Grass stems and twigs must not reach the cable plug on the leg of a mower's steered wheel. The leg's outer face is two upright cheeks, each about 5 mm thick, with M3 threads 13.6 mm apart; from the midpoint between those threads, the soft plug, 8.6 mm across, lies in the channel between 4 and 26 mm below, its crest 0.3 to 0.5 mm under the face, and its 3 mm cable loops down to the axle's end, 41 mm below. The fork's crown juts out 12 mm above. At its foot the channel is open and 10 mm wide, and the axle's end lies 7 mm under the face. The cover comes off whenever the wheel does, gets wet and is knocked by stones, and 100,000 are needed a year.

The cover is a small plate that must take stones and repeated screwing, so it is moulded in glass-filled nylon, 2 mm thick. It parts at its flat seat and needs no slide.

It measures 24 x 55.5 mm. The top edge stops 11.5 mm above the screws, 0.5 mm short of the crown; at 8 mm it would leave stems a gap of 4 mm. The lower edge reaches 44 mm below them, far enough to hide the cable's loop into the axle. At 24 mm wide it overlaps both cheeks, so stems find no way in at the sides. A plain plate would still let them in at the foot, through a gap of 10 x 7 mm between the cover and the axle's end. So the lower edge has a tongue on the inside, 9 mm wide, 1.5 mm thick and 6.5 mm deep, which closes the foot below the cable. It leaves less than 1 mm to the cheeks and to the axle's end.

The plug's crest comes within 0.3 mm of the seat, and a flat plate would press on it if the plug sat a little high. A recess 1.2 mm deep runs along the inside over most of the plug and the cable. To keep 2 mm of wall there, the outside is raised to 3.2 mm, with sloping flanks that let grass slide off.

Two 3.3 mm holes take the screws. Both are near the top, where the cheeks have their threads.

The model, in FreeCAD:

```python
"""Cable cover."""

import math
import FreeCAD as App
import Part
from FreeCAD import Vector


def tan(degrees):
    return math.tan(math.radians(degrees))


def oblong(x, y, length, width, r=0, at=0, inset=0):
    """The wire of a rectangle with corner radius r, moved in by inset, at that height."""
    u, v = length / 2 - inset, width / 2 - inset
    if not r:
        return Part.makePolygon([Vector(x - u, y - v, at), Vector(x + u, y - v, at),
                                 Vector(x + u, y + v, at), Vector(x - u, y + v, at),
                                 Vector(x - u, y - v, at)])
    r -= inset
    corners = [(1, 1, 0), (-1, 1, 90), (-1, -1, 180), (1, -1, 270)]
    arcs = [Part.makeCircle(r, Vector(x + i * (u - r), y + j * (v - r), at), Vector(0, 0, 1), a, a + 90)
            for i, j, a in corners]
    edges = []
    for here, after in zip(arcs, arcs[1:] + arcs[:1]):
        edges.append(here)
        edges.append(Part.makeLine(here.valueAt(here.LastParameter), after.valueAt(after.FirstParameter)))
    return Part.Wire(edges)


def block(size, z0, z1, draft):
    """The oblong extruded from z0 to z1, narrowing by the draft."""
    return Part.makeLoft([oblong(*size, at=z0),
                          oblong(*size, at=z1, inset=abs(z1 - z0) * tan(draft))], True, True)


def post(x, y, z0, z1, d):
    """A round hole, d across."""
    return Part.makeCylinder(d / 2, z1 - z0, Vector(x, y, z0))


CHEEK_X = 6.8

# x, y, length, width, corner radius
plan = (0, -16.25, 24, 55.5, 3)   # its top edge stops 0.5 under the crown
cover = block(plan, 0, 2, 3).multiFuse([
    block((0, -25, 8, 34, 3), 2, 3.2, 30),
    block((0, -43, 9, 1.5, 0), 1, -6.5, 0.6),   # the tongue that closes the channel's foot
]).removeSplitter()
cover = cover.cut(block((0, -25, 5, 30, 2), 0, 1.2, 20))
for x in (-CHEEK_X, CHEEK_X):
    cover = cover.cut(post(x, 0, 0, 2, 3.3))

result = cover.removeSplitter().Solids[0]
Part.show(result)
```
